This part closes the lower end of a pneumatic swivel gripper's housing and is the cylinder of its grip piston. From the joint face and the axis: the body above is 42 × 28 mm, with a front rib block 11.5 wide and 4 high whose two 4.2 mm switch slots, 5 apart with 3.2 mouths, must run on. It has M2.5 threads at (±17.5, ±5.5), seats for 2.5 mm dowels at (±17.5, 0) and swivel air passages at (±13, 10.4). A divider's 20.7 mm spigot, with an O-ring, reaches 3.2 down and is the piston's upper stop. The piston is 19.9 across and 8.6 long, with its seal 5.1 above its lower end, and travels 5.2. Grip air, up to 8 bar, enters by two M5 ports in front; all four air lines may instead be fed from below, where two 3 mm dowels of the machine enter at (±17.5, 0). Pressure pushes the cover off with 626 N: 251 on its floor, 352 from the swivel air through the divider's flange, which rests on the joint face, and 23 at one swivel air passage. Yearly need: 800.

The cylinder's depth follows from its contents: 3.2 + 5.2 + 8.6 = 17 mm. A height of 20 mm leaves a 3 mm floor. I mill it from 6061 bar, anodise it and hone the 20 mm bore.

The closing air enters above the piston, so the piston's seal must pass that opening at assembly. From 5.9 mm below the joint upwards the bore therefore widens over a 20° ramp to 20.8 mm. The seal's centre stops 0.8 mm short of the ramp.

Each M5 port leads to an upright drilling at X ±12.5, which a crescent 1.5 mm high opens into the bore. The drillings start in the underside as M3 ports with O-ring seats, and the swivel air passes straight through in the same way.

Four M2.5 screws carry 157 N each, or 46 MPa. Their heads sink 4.5 mm into the underside. Two pressed dowels place the cover on the body.

The model, in build123d:

```python
"""Base cover. Closes the body from below, and is the grip cylinder.

Z runs up from the underside, so the joint face is at Z 20; the front is -Y."""

import math
from build123d import *

LEAD = 0.3  # lead-in chamfer
TIGHT = 0.02  # dowel holes are reamed so much under to hold a pin
DRILL_POINT = 140
PITCH = {2.5: 0.45, 3: 0.5, 4: 0.7, 5: 0.8, 12: 1, 14: 1, 20: 1}
CLEARANCE = {2.5: 2.9, 3: 3.4}  # ISO 273
SEAL_RAMP, SEAL_MOUTH = 20, 0.8  # ISO 3601-2: an air seal goes over a ramp of 20 degrees, that opens by so much on the diameter
RAMP_L = round(SEAL_MOUTH / 2 / math.tan(math.radians(SEAL_RAMP)), 1)
WIDTH, DEPTH = 42, 28
RIBS_W, RIB_H, RIB_PITCH = 11.5, 4, 5  # three ribs stand beside and between two switch slots
SWITCH_D, SWITCH_MOUTH = 4.2, 3.2  # C-slots for 4 mm round magnetic switches, which clamp under the lips
SWITCH_Y = -(DEPTH + RIB_H) / 2
PORT, PORT_DEPTH = 5, 5.5  # M5 air ports, for 4 mm push-in fittings and throttles
RISER_X, RISER_Y = 13, 10.4  # swivel air crosses the joint of base and body here
SCREW_X, BASE_SCREW_Y = 17.5, 5.5  # the columns of screws, dowels and mounting holes
DOWEL, DOWEL_IN = 2.5, 4
LOCATING, LOCATING_DEPTH = 3, 4  # 3 H7, for the machine's dowels
BASE_H = 20
GRIP_BORE, GRIP_FLOOR = 20, 3
GRIP_MOUTH, GRIP_BORE_TOP = GRIP_BORE + SEAL_MOUTH, 14.1  # wider than the piston's seal where the closing air comes in
GRIP_PORT_X, GRIP_PORT_Z = 12.5, 5.5
GRIP_FEED = 1.8
SCALLOP_D, SCALLOP_W = 12, 1.5  # crescents that open the drillings into the bore
SCALLOP_Z = {-1: 4.8, 1: 15.4}  # by side: below the piston's seal to open, above it to close
AUX, AUX_DEPTH, AUX_SEAT, AUX_SEAT_DEPTH = 3, 4.5, 5, 0.8  # M3 alternative ports with seats for O-rings 3 x 1
RISER_SEAT, RISER_SEAT_DEPTH = 6, 0.8
CAP_BORE, BASE_CAP_DEPTH = 5, 4.5  # counterbores of the base screws
FINGER_X = 42
AXIS_HEIGHT = FINGER_X
SIDES = (1, -1)


def tapped(d, depth):
    """The steps of a blind tapped hole."""
    return (d, depth), (d - PITCH[d], depth + 2 * PITCH[d])


def reamed(d, depth):
    """The steps of a blind reamed hole."""
    return (d, depth), (round(d - 0.2, 1), depth + 0.6)


def facing(x, y, z, way):
    """A place on a face whose outward normal is way; its local Y runs up a side face."""
    across = {"+X": (0, 1, 0), "-X": (0, -1, 0), "+Y": (-1, 0, 0), "-Y": (1, 0, 0), "+Z": (1, 0, 0), "-Z": (1, 0, 0)}[way]
    normal = tuple(int(way[0] + "1") * (axis == way[1]) for axis in "XYZ")
    return Plane((x, y, z), x_dir=across, z_dir=normal).location


def chamfered(profile):
    """The corners (diameter, z) of a turned profile; a third number chamfers that corner."""
    corners = []
    for k, (d, z, *edge) in enumerate(profile):
        if not edge:
            corners.append((d, z))
            continue
        for other in (profile[k - 1], profile[(k + 1) % len(profile)]):
            part = edge[0] / math.hypot((other[0] - d) / 2, other[1] - z)
            corners.append((d + (other[0] - d) * part, z + (other[1] - z) * part))
    return corners


def section(profile):
    """The half section of a turned profile."""
    return Face(Wire.make_polygon([(d / 2, 0, z) for d, z in chamfered(profile)]))


class Drilled(BasePartObject):
    """A stepped hole into the face at each location: (diameter, depth) of each step."""

    def __init__(self, *steps, lead=0, point=True):
        profile, top = [(0, 0)], 0
        if lead:
            profile, top = profile + [(steps[0][0] + 2 * lead, 0)], lead
        for d, depth in steps:
            profile += [(d, -top), (d, -depth)]
            top = depth
        tip = point * steps[-1][0] / 2 / math.tan(math.radians(DRILL_POINT / 2))
        super().__init__(Solid.revolve(section(profile + [(0, -top - tip)]), 360, Axis.Z), mode=Mode.SUBTRACT)


class Bore(BasePartObject):
    """A turned room along Z, by the corners (diameter, z) of its wall."""

    def __init__(self, wall):
        super().__init__(Solid.revolve(section([(0, wall[0][1]), *wall, (0, wall[-1][1])]), 360, Axis.Z), mode=Mode.SUBTRACT)


def housing_section():
    """Body and base cover share one outline."""
    with BuildSketch() as sketch:
        Rectangle(WIDTH, DEPTH)
        with Locations((0, SWITCH_Y)):
            Rectangle(RIBS_W, RIB_H)
        with Locations(*SWITCH_SLOTS):
            Circle(SWITCH_D / 2, mode=Mode.SUBTRACT)
            Rectangle(SWITCH_MOUTH, RIB_H, align=(Align.CENTER, Align.MAX), mode=Mode.SUBTRACT)
    return sketch.sketch


ON_FLOOR = (Align.CENTER, Align.CENTER, Align.MIN)
BASE_SCREWS = [(sx * SCREW_X, sy * BASE_SCREW_Y) for sx in SIDES for sy in SIDES]
COLUMNS = [(side * SCREW_X, 0) for side in SIDES]
SWITCH_SLOTS = [(side * RIB_PITCH / 2, SWITCH_Y) for side in SIDES]
RISERS = [(side * RISER_X, RISER_Y) for side in SIDES]
AUX_PORTS = RISERS + [(side * GRIP_PORT_X, 0) for side in SIDES]
DOWEL_TIGHT = reamed(DOWEL - TIGHT, DOWEL_IN)
LOCATING_HOLE = reamed(LOCATING, LOCATING_DEPTH)
GRIP_RISER_TOP = {side: z + SCALLOP_W + 0.3 for side, z in SCALLOP_Z.items()}
GRIP_WALL = [(GRIP_MOUTH + SEAL_MOUTH, BASE_H), (GRIP_MOUTH, BASE_H - RAMP_L), (GRIP_MOUTH, GRIP_BORE_TOP + RAMP_L), (GRIP_BORE, GRIP_BORE_TOP), (GRIP_BORE, GRIP_FLOOR)]


def point(z, x=0, y=0):
    return [-z, y, x + AXIS_HEIGHT]


with BuildPart() as base:
    extrude(housing_section(), BASE_H)
    Bore(GRIP_WALL)
    # Grip air: from each port along Y to an upright drilling, and through a crescent into the bore.
    for side in SIDES:
        with Locations(facing(side * GRIP_PORT_X, -DEPTH / 2, GRIP_PORT_Z, "-Y")):
            Drilled(*tapped(PORT, PORT_DEPTH), (GRIP_FEED, DEPTH / 2))
        with Locations(facing(side * GRIP_PORT_X, 0, 0, "-Z")):
            Drilled((AUX - PITCH[AUX], GRIP_RISER_TOP[side]))
        with Locations((side * (GRIP_PORT_X - SCALLOP_D / 2), 0, SCALLOP_Z[side])):
            Cylinder(SCALLOP_D / 2, SCALLOP_W, align=ON_FLOOR, mode=Mode.SUBTRACT)
    # Swivel air passes straight through, from the alternative ports to the body.
    with Locations(*[(x, y, BASE_H) for x, y in RISERS]):
        Drilled((RISER_SEAT, RISER_SEAT_DEPTH), (AUX - PITCH[AUX], BASE_H), point=False)
    with Locations(*[facing(x, y, 0, "-Z") for x, y in AUX_PORTS]):
        Drilled((AUX_SEAT, AUX_SEAT_DEPTH), (AUX, AUX_DEPTH), point=False)
    with Locations(*[facing(x, y, 0, "-Z") for x, y in BASE_SCREWS]):
        Drilled((CAP_BORE, BASE_CAP_DEPTH), (CLEARANCE[2.5], BASE_H), point=False)
    with Locations(*[(x, y, BASE_H) for x, y in COLUMNS]):
        Drilled(*DOWEL_TIGHT, lead=LEAD)
    with Locations(*[facing(x, y, 0, "-Z") for x, y in COLUMNS]):
        Drilled(*LOCATING_HOLE, lead=LEAD)

result = base.part
```
